A carrier for about 1.1 kg of electrics lies above the rear motors of an outdoor robot and must lift straight out through a deck opening. With x from the centre line and y forward from the hull's rear inner face, the opening spans x ±178, y -21.5 to 184.5; M5 nuts on welded brackets wait at x ±163, y 16 and 161.3. It carries a servo drive (four M4, 162 × 70, centred at 86, 104.5), a controller board (four M3, 80 × 70, at -53, 45.5) and units with two M4 each: contactor (-128, 136.5; 64 apart along y), two fuses (-66, 144.5 and 166.5; 48), handset receiver (-137, 38.5; 56), inertial unit (-137, 74.5; 48) and lidar interface (-54, 110.5; 82). Six motor leads up to 8 mm thick drop past it at x 34 to 138, y 17.5. One per robot, 100 a year.

Everything is screwed on from above, so a flat plate does the job: 3 mm 5052 aluminium, laser-cut and anodised, with no bends. Pressed-in nuts and stand-offs mean that units can be changed without reaching under it.

The plate is 348 × 178 mm. That leaves 4 mm at each side of the opening and at its front edge, enough to lift it out level.

The motor leads decide the one odd feature, a notch 124 mm wide and 30 mm deep in the rear edge. As it is open, the leads needn't be threaded through a hole, and the tray lifts away from them once they are unplugged.

The four mounting holes are 6.5 mm for M5 screws, because the nuts sit on welded brackets and won't be exactly in place. Sixteen 5.4 mm holes take M4 nuts, and four of 4.2 mm take the board's stand-offs.

The model, in CadQuery:

```python
"""Electronics tray. Origin: the robot's middle, at the tray's underside; the hull's rear inner face is at y = -358.5."""

import math
import cadquery as cq

THIN = 1.5
PLATE = 3
WELD_GAP = 0.2
LOOSE = {5: 6.5, 6: 7.5}  # clearance holes, where a screw finds its nut across bends or welds
CLINCH = {3: (4.2, 6.3, 1.5), 4: (5.4, 7.9, 2), 5: (6.4, 8.7, 2), 6: (8.7, 11, 4)}  # hole, body, height
WHEELBASE = 570
HULL_Y = 360
CROSS_Y = WHEELBASE - HULL_Y + THIN + WELD_GAP
TRAY_X = 174
TRAY_Y = 356
REAR_TRAY_L = 178
TRAY_NOTCH = (124, 30)
TRAY_SCREW_X = 163
TRAY_SCREW_AT = 16
DRIVE_X, DRIVE_Y = 86, 254
DRIVE = (150, 96, 40), (162, 70), [(DRIVE_X, -DRIVE_Y, 0), (-DRIVE_X, DRIVE_Y, 180)]
CONVERTER = (58, 54, 24), (70, 0), [(x, 296, 90) for x in (144, 87, 30)]
CONTACTOR = (48, 48, 42), (64, 0), [(-128, -222, -90)]
FUSE = (64, 26, 22), (76, 0), [(-112, 166, 180)]
BRANCH_FUSE = (36, 18, 22), (48, 0), [(-32, 163, 180), (-66, -192, 0), (-66, -214, 0)]  # charge, board, precharge
BUS = (80, 20, 16), (92, 0), [(-70, 192, 0)]
HANDSET = (44, 30, 14), (56, 0), [(-137, -320, 0)]
INERTIAL = (36, 36, 20), (48, 0), [(-137, -284, 0)]
INTERFACE = (70, 36, 22), (82, 0), [(-54, -248, 0)]
BOARD_MARGIN = 5
POWER_BOARD, POWER_BOARD_AT = (150, 100), (80, 204)
CONTROL_BOARD, CONTROL_BOARD_AT = (90, 80), (-53, -313)


def sin(degrees):
    return math.sin(math.radians(degrees))


def cos(degrees):
    return math.cos(math.radians(degrees))


def grid(x, y):
    """The corners of a centred rectangle; two points if one pitch is 0."""
    return sorted({(i * x / 2 + 0.0, j * y / 2 + 0.0) for i in (-1, 1) for j in (-1, 1)})


def unit_screws(*units):
    """Where the screws of these bought units stand on their plate."""
    return [(x + u * cos(turn) - v * sin(turn), y + u * sin(turn) + v * cos(turn)) for _, pitches, places in units for x, y, turn in places for u, v in grid(*pitches)]


TRAY_UNITS = (DRIVE, CONVERTER, CONTACTOR, FUSE, BRANCH_FUSE, BUS, HANDSET, INERTIAL, INTERFACE)
TRAY_BRACKETS = [(s * TRAY_SCREW_X, y) for y in (THIN - HULL_Y, -CROSS_Y - THIN) for s in (-1, 1)]  # on the end wall and the cross member
TRAY_SCREWS = [(x, y + TRAY_SCREW_AT) for x, y in TRAY_BRACKETS]


def board_holes(size, at=(0, 0)):
    return [(at[0] + x, at[1] + y) for x, y in grid(size[0] - 2 * BOARD_MARGIN, size[1] - 2 * BOARD_MARGIN)]


BOARD_SCREWS = board_holes(POWER_BOARD, POWER_BOARD_AT) + board_holes(CONTROL_BOARD, CONTROL_BOARD_AT)
length = REAR_TRAY_L
way = 1

(width, depth), edge = TRAY_NOTCH, -TRAY_Y
a, b = DRIVE_X - width / 2, DRIVE_X + width / 2
mouth = cq.selectors.BoxSelector((a - 1, edge - 1, -1), (b + 1, edge + 1, PLATE + 1))  # the notch's two outer corners
plate = (
    cq.Workplane("XY")
    .polyline([(-TRAY_X, edge), (a, edge), (a, edge + depth), (b, edge + depth), (b, edge), (TRAY_X, edge),
               (TRAY_X, edge + length), (-TRAY_X, edge + length)])
    .close()
    .extrude(PLATE)
    .edges(cq.selectors.ParallelDirSelector(cq.Vector(0, 0, 1)) - mouth)
    .fillet(8)
    .edges(mouth)
    .fillet(4)
)
plate = plate.faces(">Z").workplane(origin=(0, 0, PLATE)).pushPoints(TRAY_SCREWS).hole(LOOSE[5])
for screws, size in ((unit_screws(*TRAY_UNITS), 4), (BOARD_SCREWS, 3)):
    points = [(way * x, way * y) for x, y in screws if way * y < 0]
    plate = plate.faces(">Z").workplane(origin=(0, 0, PLATE)).pushPoints(points).hole(CLINCH[size][0])

result = plate
```
